- Covers the sensors at the front of a spraying drone, and comes off for service.
- Datum: the aircraft's centre on the ground; x forward, y sideways, z up.
- Beneath it: an upward-looking radar with its top at z = 384, x = 299 to 345, y = ±27. It must see through the cover.
- A camera looks forward and 29° down, and needs a window centred at x = 453, z = 294.
- Front support: a 2 mm bracket, leaning, at x = 419, z = 304. It has upright slots at y = ±34, 5 mm wide and 6.8 mm high.
- Rear support: M3 inserts at x = 269, y = ±73, z about 403, facing up and outward at about 45°.
- Keep clear: a radar drum of 88 mm diameter, its axis at x = 422, z = 209, over y = ±75; and behind the cover the tank, which lifts straight up, its front at x = 256.
- Sun, rain, spray, flight wind. 4,000 a year.

A radar must look through it, so metal and carbon fibre are out. ASA lets the signal pass and stands the sun. The shell is 2.2 mm thick, and its roof passes about 18 mm or more above the radar.

I draw it off the mould forward, so the sides close in slightly towards the front. Two pegs, moulded inside the front face, slip into the bracket's slots as the cover slides back; the slots leave height for tolerance. Then only two M3 screws at the rear are needed. Their holes face across the draw, so they are drilled afterwards, and they have no wells, which this draw couldn't form.

The front face leans with the camera, so the lens looks square through a window about 28 mm wide and 21 high. A 3 mm recess surrounds it. The lower front edge ends a few millimetres above the drum; further back the cover is only a roof.

The model, in CadQuery:

```python
"""Nose cover."""

import math
import cadquery as cq

UP = cq.Vector(0, 0, 1)
SIDES = (1, -1)
CLEAR = {2: 2.4, 3: 3.4, 4: 4.5, 5: 5.5, 6: 6.6}  # clearance holes
WALL = 2.2  # moulded covers


def tan(degrees):
    return math.tan(math.radians(degrees))


NOSE_ROWS = [(250, 394, 428), (308, 384, 416), (352, 363, 400), (394, 339, 379), (434, 312, 354), (480, 276, 318)]  # x, heights of shoulder and ridge
NOSE_HALF, NOSE_RIDGE, NOSE_CROWN, NOSE_BACK = 88, 56, 4, 259
NOSE_BROW, NOSE_CHIN, NOSE_CHEEK = (471, 59, 326), (433, 67, 257), (432, 86, 312)
NOSE_EDGE = [(NOSE_BACK, 440), (NOSE_BACK, 390), (304, 376), (320, 375), (364, 359), (369, 346), (382, 256), (404, 244), (419, 255.5), (520, 262), (520, 440)]
NOSE_SCREW = (269, 73)  # without a well, which the forward draw can't form
NOSE_PEG_Y, NOSE_PEG_Z = 34, 304
NOSE_PANEL, NOSE_RECESS = [(60, 264, 3), (54, 319, 3), (-54, 319, 3), (-60, 264, 3)], 3  # (y, z)
NOSE_VENT = [(79.5, 264, 1), (82, 264, 1), (80, 310, 1), (77.5, 310, 1)]
CAMERA_Z = 294


def outline(points, x, grow=0):
    """A convex wire across x from corners (y, z, radius), each side moved outward by grow."""
    if sum(p[0] * q[1] - q[0] * p[1] for p, q in zip(points, [*points[1:], points[0]])) < 0:
        points = points[::-1]
    flat = [cq.Vector(p[0], p[1], 0) for p in points]
    wire = cq.Workplane("YZ", origin=(x, 0, 0))
    for k, p in enumerate(flat):
        a, b = (p - flat[k - 1]).normalized(), (flat[(k + 1) % len(flat)] - p).normalized()
        corner = p + (a + b).cross(UP) * (grow / (1 + a.dot(b)))
        radius = max(points[k][2] + grow, 0.5) if points[k][2] else 0
        half = a.getAngle(b) / 2
        reach = radius * math.tan(half)
        start, end = corner - a * reach, corner + b * reach
        wire = wire.lineTo(start.x, start.y) if k else wire.moveTo(start.x, start.y)
        if radius:
            mid = corner + (b - a).normalized() * (radius * (1 / math.cos(half) - 1))
            wire = wire.threePointArc((mid.x, mid.y), (end.x, end.y))
    return wire.close().val()


def drafted(points, x0, x1, draft=1, grow=0):
    """A block that narrows by its draft from x0 to x1."""
    wires = [outline(points, x0, grow), outline(points, x1, grow - abs(x1 - x0) * tan(draft))]
    return cq.Workplane(obj=cq.Solid.makeLoft(wires))


def facet(a, b, c, inside):
    """The plane through three points, looking outward."""
    a = cq.Vector(a)
    normal = (cq.Vector(b) - a).cross(cq.Vector(c) - a).normalized()
    return cq.Plane(a, normal=normal * -math.copysign(1, normal.dot(cq.Vector(inside) - a)))


def behind(plane, inset=0):
    """What lies behind a plane that is moved in by inset."""
    return cq.Workplane(plane).workplane(offset=-inset).rect(3000, 3000).extrude(-1500)


NOSE_FACE = facet(NOSE_BROW, (NOSE_BROW[0], 0, NOSE_BROW[2]), NOSE_CHIN, (300, 0, 330))
NOSE_SIDE = facet(NOSE_BROW, NOSE_CHIN, NOSE_CHEEK, (300, 0, 330))


def nose_form(wall=0):
    """The nose cover's outer form before its lower edge is cut, or with a wall the room inside it."""
    rows = []
    for k, (x, shoulder, ridge) in enumerate(NOSE_ROWS):
        a, b = NOSE_ROWS[max(k - 1, 0)], NOSE_ROWS[min(k + 1, len(NOSE_ROWS) - 1)]
        sink = wall * math.hypot(1, (b[2] - a[2]) / (b[0] - a[0]))
        half = NOSE_HALF - wall - (x - NOSE_ROWS[0][0]) * tan(0.7)
        corners = [(half, 200, 0), (half, shoulder - sink * 0.55, 6 - wall), (NOSE_RIDGE - wall * 0.3, ridge - sink, 8 - wall)]
        mirrored = [(-y, z, r) for y, z, r in corners[::-1]]
        rows.append(outline([*corners, (0, ridge + NOSE_CROWN - sink, 500), *mirrored], x))
    side = behind(NOSE_SIDE, wall)
    return (
        cq.Workplane(obj=cq.Solid.makeLoft(rows))
        .intersect(behind(NOSE_FACE, wall))
        .intersect(side)
        .intersect(side.mirror("XZ"))
    )


def nose_screw(room):
    """Where a rear screw passes through the cover: a plane on its inner face, looking outward."""
    line = cq.Edge.makeLine(cq.Vector(*NOSE_SCREW, 300), cq.Vector(*NOSE_SCREW, 500))
    hit = max(line.intersect(room.val()).Vertices(), key=lambda v: v.Z)
    face = min(room.faces().vals(), key=lambda f: f.distance(hit))
    return cq.Plane(hit.Center(), normal=face.normalAt(hit.Center()))


EYE_WINDOW = [(y, CAMERA_Z + z, 3) for y, z in ((14, 1), (8, 10), (-8, 10), (-14, 1), (-8, -9), (8, -9))]


def front_panel(plan, grow, depth, draft=3):
    """A patch of the nose's face, from a depth behind it outward."""
    return drafted(plan, 480, 425, draft, grow + 25 * tan(draft)).cut(behind(NOSE_FACE, depth))


room = nose_form(WALL)

recess = front_panel(NOSE_PANEL, 0, NOSE_RECESS).cut(
    front_panel(EYE_WINDOW, 6, 2 * NOSE_RECESS, -8).intersect(behind(NOSE_FACE, 0.8))
)

cover = (
    nose_form()
    .cut(room)
    .union(front_panel(NOSE_PANEL, WALL, NOSE_RECESS + WALL).intersect(behind(NOSE_FACE, 1)))
    .cut(recess)
)
for s in SIDES:
    cover = cover.cut(drafted([(s * y, z, r) for y, z, r in NOSE_VENT], 405, 460, -0.6))
cover = cover.intersect(cq.Workplane("XZ").polyline(NOSE_EDGE).close().extrude(100, both=True))

for s in SIDES:
    pin = cq.Solid.makeCone(
        2.2, 2.2 + 56 * tan(0.5), 56, cq.Vector(414, s * NOSE_PEG_Y, NOSE_PEG_Z), cq.Vector(1, 0, 0)
    )
    cover = cover.union(cq.Workplane(obj=pin).intersect(behind(NOSE_FACE, NOSE_RECESS + 1)))
cover = cover.cut(drafted(EYE_WINDOW, 436, 470, -3))

hole = cq.Workplane(nose_screw(room)).workplane(offset=-1).circle(CLEAR[3] / 2).extrude(WALL + 2)

result = cover.cut(hole).cut(hole.mirror("XZ"))
```
